On the head of a pen plotter this part joins a lift motor, a small upright ball guide and the head plate. Measure from the motor's axis and its front face. The NEMA 17 motor sits behind, with a 22 mm pilot and M3 threads on a 31 mm square. The horizontal head plate's underside is 27 mm below the axis; M3 screws come down through it 14 mm to each side and 3.5 mm behind the motor's face. The plate has a notch 42.6 mm wide in front of that face. The guide's rail goes in front, from 13 to 73 mm below the axis, with M2 screws at 20.5 and 65.5 mm. A 4 mm stop pin must stand out forward, 14 mm to the right and 43 mm down. A hand may press down with 50 N, 53 mm in front of the motor's face. We make 400 a year.

The motor will drive what runs on the guide, so the motor's bore and the rail's seat must agree closely. One solid 6061 piece, milled with both in the same set-up, gives that.

It's an upright plate 42 x 97 x 8 mm, with a 22.2 mm bore for the pilot and two motor screws on a diagonal. The rail screws go into M2 threads. The pin's hole is reamed to 3.97 mm, so a 4 mm dowel presses in.

A ledge at the back, 10 mm high and 7 mm deep, lies under the head plate and takes its two M3 screws. The 50 N pries about the ledge's rear edge: 50 x 60 / 3.5 = 860 N, or 430 N a screw. That's about 96 MPa in an M3 core, so two screws are enough.

The part in CadQuery (millimetres):

```python
"""Lift bracket. The motor's face lies on z = 0, the lift rail on the top."""

import cadquery as cq

CLEAR = {2: 2.4, 3: 3.4, 4: 4.5, 5: 5.5}
CELL = 20
SIDES = (-1, 1)
SIDE_CELLS = 3
FOOT_H = 15
DECK_Z = FOOT_H + CELL
TOP_Z = DECK_Z + SIDE_CELLS * CELL
MGN12 = dict(w=12, h=8, pitch=25, hole=3.5, bore=(6, 4.5), height=13, gap=3, block_w=27, grid=(20, 20), thread=(3, 3.5))
MGN7 = dict(w=7, h=4.8, pitch=15, hole=2.4, bore=(4.2, 2.3), height=8, gap=1.5, block_w=17, grid=(12, 13), thread=(2, 2.5))
LIFT_RAIL_L = 60
LIFT_RAIL_FIXED = (0, 3)
MOTOR_W = 42
MOTOR_GRID = 31
GANTRY_Z = TOP_Z + MGN12["height"]
CARRIAGE_L = 58
HEAD_Z = GANTRY_Z + MGN12["height"]
BRACKET_T, BRACKET_BOTTOM, BRACKET_BORE, BRACKET_R = 8, 72, 22.2, 5
BRACKET_Y = -CARRIAGE_L / 2 + BRACKET_T
LEDGE_W, LEDGE_H, LEDGE_SCREW_X = 7, 10, 14  # ledge under the head plate
LIFT_Z = 148
LIFT_MOTOR_SCREWS = [(s * MOTOR_GRID / 2, -s * MOTOR_GRID / 2) for s in SIDES]
LIFT_RAIL_Z = -43
STOP_PIN = (14, -43)
STOP_SEAT_D = 3.97  # reamed 5/32 inch


def span(width, ends):
    """A rectangle, centred in x, between two heights."""
    return cq.Workplane("XY").center(0, sum(ends) / 2).rect(width, ends[1] - ends[0])


LEDGE_SCREWS = [(s * LEDGE_SCREW_X, BRACKET_Y + LEDGE_W / 2) for s in SIDES]


def rail_holes(guide, length):
    count = int((length - guide["pitch"] / 2) // guide["pitch"]) + 1
    return [(k - (count - 1) / 2) * guide["pitch"] for k in range(count)]


LIFT_RAIL_SCREWS = [(0, LIFT_RAIL_Z + rail_holes(MGN7, LIFT_RAIL_L)[k]) for k in LIFT_RAIL_FIXED]
LEDGE_TOP = HEAD_Z - LIFT_Z

plate = (
    span(MOTOR_W, (BRACKET_BOTTOM - LIFT_Z, MOTOR_W / 2))
    .extrude(BRACKET_T)
    .edges("|Z")
    .fillet(BRACKET_R)
    .faces(">Z")
    .workplane(origin=(0, 0, 0))
    .hole(BRACKET_BORE)  # NEMA 17 pilot
)
for diameter, places in ((CLEAR[3], LIFT_MOTOR_SCREWS), (2, LIFT_RAIL_SCREWS), (STOP_SEAT_D, [STOP_PIN])):
    plate = plate.faces(">Z").workplane(origin=(0, 0, 0)).pushPoints(places).hole(diameter)

ledge = span(MOTOR_W, (LEDGE_TOP - LEDGE_H, LEDGE_TOP)).extrude(-LEDGE_W)
ledge_holes = (
    cq.Workplane("XZ", origin=(0, LEDGE_TOP, 0))
    .pushPoints([(x, BRACKET_Y - y) for x, y in LEDGE_SCREWS])
    .circle(3 / 2)
    .extrude(LEDGE_H)
)

result = plate.union(ledge).cut(ledge_holes)
```
